- Closes the sloping rear mouth of a robot's cast aluminium elbow housing. Fitters take it off to reach a motor and its plugs.
- Datum: a point on the flat seam; x to the left, y down the slope, z outward.
- The mouth is rounded, about 200 wide (x −84 to 117) and 232 long (y −105 to 127).
- The housing's outer skin, continued past the seam, forms a dome about 55 high. The cover follows it.
- The housing has Ø23 landings for fixings at (−64, 6), (−36, −84), (56, −88), (−36, 96) and (20, 100).
- Inside, the motor's end rises 18 above the seam near (60, −16), and a loop of cables rises 41 near (21, 10).
- Left of x 30 and below y 88 there is no housing under the cover, only open air.
- Knocks, sand, splashed water. It hangs on a moving arm, so weight counts.
- 400 a year.

A deep, doubly curved lid with a flat sealing face suits an A356 sand casting: light, and stiff enough to take knocks. The outside is the housing's own skin carried on. The inside is cored to leave walls of about 6 mm, with 8 at the blunt rear end. On the shoulder between, where the core draws in sooner than the skin, they grow to 12 and more, which costs some weight. The core must be filled out there, to leave 6 mm as elsewhere. The hollow has room for the motor's end and the cable loop.

The seam is milled flat in one cut, so a bead of sealant can close it. Five bosses, about Ø19 at the seam, stand on the housing's Ø23 landings. Each takes an M5 × 16 screw at the bottom of a deep counterbore, where it clamps only 8 mm of metal. Short screws do for a tall cover, and their heads lie below the skin.

In the lower left corner, where no housing lies underneath, the casting is left solid, so the cover closes that corner by itself. Bosses and corner have 1.5° of draft for the core.

The model, in CadQuery:

```python
"""Elbow cover."""

import math
import cadquery as cq


def section(x, y0, y1, z0, z1, n, slope):
    """The outline across X at x: y0 to y1 wide at height 0, z0 to z1 high. n: 2 an ellipse, 6 nearly square. Both halves lean in from z = 0 by slope, the draft."""
    y, half, edges = (y0 + y1) / 2, (y1 - y0) / 2, []
    for high, power in zip((z1, z0), n):
        lean = min(slope * abs(high), 0.6 * half)
        turns = [k * math.pi / 400 for k in range(401)]
        rise = [abs(math.sin(t)) ** (2 / power) if 0 < k < 400 else 0 for k, t in enumerate(turns)]
        across = [math.copysign(abs(math.cos(t)) ** (2 / power), math.cos(t)) for t in turns]
        fine = [cq.Vector(x, y + (half - lean * r) * c, high * r) for c, r in zip(across, rise)]
        run = [0]
        for a, b in zip(fine, fine[1:]):
            run.append(run[-1] + (b - a).Length)
        points = [fine[0]]
        for k in range(1, 16):
            s = run[-1] * k / 16
            i = sum(d <= s for d in run) - 1
            points.append(fine[i] + (fine[i + 1] - fine[i]) * ((s - run[i]) / (run[i + 1] - run[i])))
        points.append(fine[-1])
        ways = [cq.Vector(0, -lean, way * high).normalized() * (run[-1] / 16) for way in (1, -1)]
        edges.append(cq.Edge.makeSpline(points, tangents=ways, parameters=list(range(17)), scale=False))
    return cq.Wire.assembleEdges(edges)


def even(rows):
    """Rows at even steps, on curves that pass through the given ones and never overshoot them."""
    flat = [(*r[:5], *r[5]) for r in rows]
    steps = [math.hypot(b[0] - a[0], max(abs(v - u) for u, v in zip(a[1:5], b[1:5]))) for a, b in zip(flat, flat[1:])]
    rates = [[(v - u) / h for u, v in zip(a, b)] for a, b, h in zip(flat, flat[1:], steps)]
    slopes = [rates[0], *([2 * p * q / (p + q) if p * q > 0 else 0 for p, q in zip(a, b)] for a, b in zip(rates, rates[1:])), rates[-1]]
    out, count = [], min(max(round(sum(steps) / 15), 12), 40)
    for i in range(count):
        s, k = i * sum(steps) / (count - 1), 0
        while k < len(steps) - 1 and s > steps[k]:
            s, k = s - steps[k], k + 1
        t, h = s / steps[k], steps[k]
        r = [(1 + 2 * t) * (1 - t) ** 2 * a + t * (1 - t) ** 2 * h * p + t * t * (3 - 2 * t) * b + t * t * (t - 1) * h * q for a, b, p, q in zip(flat[k], flat[k + 1], slopes[k], slopes[k + 1])]
        out.append((*r[:5], (r[5], r[6])))
    return out


def body(rows, draft=2.0):
    """A smooth solid along X through rows (x, y0, y1, z0, z1, n), parted at z = 0."""
    rows = even(rows)
    near = [(rows[max(k - 1, 0)], rows[min(k + 1, len(rows) - 1)]) for k in range(len(rows))]
    steep = [min(math.hypot(1, max(abs(b[1] - a[1]), abs(b[2] - a[2])) / (b[0] - a[0])), 4) for a, b in near]
    return cq.Solid.makeLoft([section(*r, math.tan(math.radians(draft)) * s) for r, s in zip(rows, steep)])


SIDEWAYS = cq.Plane((0, 0, 0), (1, 0, 0), (0, -1, 0))
ELBOW_ROWS = [(-114, 15, 95, -70, 38, (2.5, 3.5)), (-106, -28, 130, -103, 62, (3, 5)), (-85, -66, 168, -115, 78, (3.5, 6)), (-45, -96, 204, -117, 84, (4, 6.5)), (10, -104, 224, -117, 85, (4, 6.5)),
              (60, -84, 227, -116, 85, (4, 6)), (100, -30, 226, -112, 85, (3.4, 5)), (125, 36, 223, -102, 84, (2.6, 3.6)), (144, 51, 220, -92, 83, (2.2, 2.9)), (164, 53, 218, -87, 82, (2.05, 2.6))]
SEAM_SLOPE = 52  # of the rear cover's seat
SEAM = cq.Plane((-36, 0, 142), (0, 1, 0), (-math.sin(math.radians(SEAM_SLOPE)), 0, math.cos(math.radians(SEAM_SLOPE))))
CAP_SPOTS = [(-64, 6), (-36, -84), (56, -88), (-36, 96), (20, 100)]
CLEAR, CBORE = 5.5, 10  # M5
GRIP, SUNK = 8, 50
CAP_BOSS, CAP_WALL = 23, 5

# The elbow's skin behind the seam, and its cored inside, which leaves the screws' bosses; in the seam's frame.
into = cq.Location(SEAM).inverse * cq.Location(SIDEWAYS)
skin = cq.Workplane(obj=body(ELBOW_ROWS).moved(into))
inside = body([(ELBOW_ROWS[0][0] + CAP_WALL + 3, 30, 80, -55, 25, (2.5, 3.5)),
               *[(r[0] + 2, r[1] + 6, r[2] - 7, r[3] + CAP_WALL + 1, r[4] - CAP_WALL - 1, r[5]) for r in ELBOW_ROWS[2:6]]])

above = cq.Plane((0, 0, 70), (1, 0, 0), (0, 0, -1))  # looks down at the seam
solid_part = (
    cq.Workplane(above)
    .center(77, -113)
    .placeSketch(cq.Sketch().rect(130, 70).vertices().fillet(8))
    .extrude(80, taper=1.5)
)
bosses = (
    cq.Workplane(above)
    .pushPoints([(x, -y) for x, y in CAP_SPOTS])
    .circle(CAP_BOSS / 2)
    .extrude(80, taper=1.5)
)
hollow = (
    cq.Workplane(obj=inside.moved(into))
    .cut(solid_part)  # solid where no housing lies underneath
    .cut(bosses)
)

# Clearance holes over the parting face, with their counterbores.
holes = cq.Workplane("XY").pushPoints(CAP_SPOTS).circle(CLEAR / 2).extrude(GRIP)
counterbores = cq.Workplane("XY", origin=(0, 0, GRIP)).pushPoints(CAP_SPOTS).circle(CBORE / 2).extrude(SUNK)

below_seam = cq.Workplane("XY").rect(2000, 2000).extrude(-400)
cover = skin.cut(below_seam).cut(hollow).cut(holes).cut(counterbores)

result = cover
```
